Between a robot's two neck drives sits one bracket, 500 a year. It stands on the yaw drive's output at z 0: a 14 mm pilot 2 high, four M3 threads on a 24 mm circle, and two 2 mm cables coming up the centre, which must get out to the sides. It holds the pitch drive, whose axis runs along x at y −6 (forward), z 72. That drive's flange is 48 mm in diameter and bears at x 5, looking toward −x; its 37 mm body passes on through the bracket, and four M2.5 screws on a 42 mm circle reach 6.8 mm past the flange. A cosmetic cover on each side takes one M3 screw, at z 34: y 6 on the +x side and y −6 on the other. Each drive gives up to 11 N m, and the head weighs under 2 kg.

The flange plane at x 5 suggests an upright web centred on the yaw axis, 10 mm thick. That gives the M2.5 screws their full 6.8 mm of thread, and the drive's body a long 37 mm bore. The web grows out of a 6 mm foot, 34 mm square with round corners, whose four M3 screws stand clear on both sides of it.

A slot 14 mm wide and 20 high at the web's root lets the cables out either way. It leaves two legs about 9 mm wide and 24 apart. Yaw torque pushes each leg sideways with 11 / 0.024 = 460 N; over half the slot's height that bends it at about 30 MPa, so 6061 is ample.

The two cover screws share the web, in through-threaded holes side by side. I mill it from one block in three set-ups, which keeps the two axes square.

The part in CadQuery (millimetres):

```python
"""Neck bracket."""

import math
import cadquery as cq

BOTH = (1, -1)
LEAD = 0.5  # lead-in chamfer
CLEAR = {2: 2.4, 2.5: 2.9, 3: 3.4, 4: 4.5, 5: 5.5, 6: 6.6}
HEAD_Y = -6
HEAD_RISE = 72
D, BODY, CIRCLE, BOLT, BOLTS = 48, 37, 42, 2.5, 4
OUT_CIRCLE, OUT_BOLT, OUT_BOLTS, PILOT_D = 24, 3, 4, 14
PILOT = 2
NECK_WEB, NECK_BASE, NECK_SCREW_Y, NECK_SCREW_Z = 5, 6, 6, 34


def lobes(plane, circles):
    """The outline that runs anticlockwise round circles (u, v, radius); a negative radius is a hollow."""
    tangents = []
    for (u0, v0, r0), (u1, v1, r1) in zip(circles, circles[1:] + circles[:1]):
        a = math.atan2(v1 - v0, u1 - u0) - math.acos((r0 - r1) / math.hypot(u1 - u0, v1 - v0))
        tangents.append(((u0 + r0 * math.cos(a), v0 + r0 * math.sin(a)), (u1 + r1 * math.cos(a), v1 + r1 * math.sin(a))))
    outline = cq.Workplane(plane).moveTo(*tangents[0][0])
    for (_, end), (following, _) in zip(tangents, tangents[1:] + tangents[:1]):
        outline = outline.lineTo(*end).tangentArcPoint(following, relative=False)
    return outline.close()


half = 17

# base, with the pilot recess and the bolt holes that meet a drive's output
base = (
    cq.Workplane("XY")
    .box(2 * half, 2 * half, NECK_BASE, centered=(True, True, False))
    .edges("|Z")
    .fillet(half - NECK_WEB)
    .cut(cq.Workplane("XY").circle(PILOT_D / 2).extrude(PILOT + LEAD))
    .faces("<Z")
    .edges(cq.selectors.RadiusNthSelector(0))
    .chamfer(LEAD)
    .copyWorkplane(cq.Workplane("XY", origin=(0, 0, NECK_BASE)))
    .polarArray(OUT_CIRCLE / 2, 180 / OUT_BOLTS, 360, OUT_BOLTS)
    .hole(CLEAR[OUT_BOLT])
)

web = lobes(
    "YZ",
    [(HEAD_Y, HEAD_RISE, D / 2 + 1), (-46, 30, -30), (1 - half, NECK_BASE - 1, 1), (half - 1.2, NECK_BASE - 1, 1)],
).extrude(NECK_WEB, both=True)

# cable way
cable_way = (
    cq.Workplane("XY")
    .box(4 * NECK_WEB, 14, 26 - NECK_BASE)
    .edges("|X")
    .fillet(4.2)
    .translate((0, 0, (NECK_BASE + 26) / 2))
)

result = (
    base.union(web)
    .cut(cable_way)
    .cut(cq.Workplane("XY").circle((PILOT_D - 5) / 2).extrude(2 * NECK_BASE))
    # the bore and the threads that take a drive's housing
    .copyWorkplane(cq.Workplane("YZ", origin=(NECK_WEB, HEAD_Y, HEAD_RISE)))
    .cskHole(BODY, BODY + 2 * LEAD, 90)
    .polarArray(CIRCLE / 2, 180 / BOLTS, 360, BOLTS)
    .hole(BOLT)
    .copyWorkplane(cq.Workplane("YZ", origin=(NECK_WEB, 0, 0)))
    .pushPoints([(s * NECK_SCREW_Y, NECK_SCREW_Z) for s in BOTH])
    .hole(3)
)
```
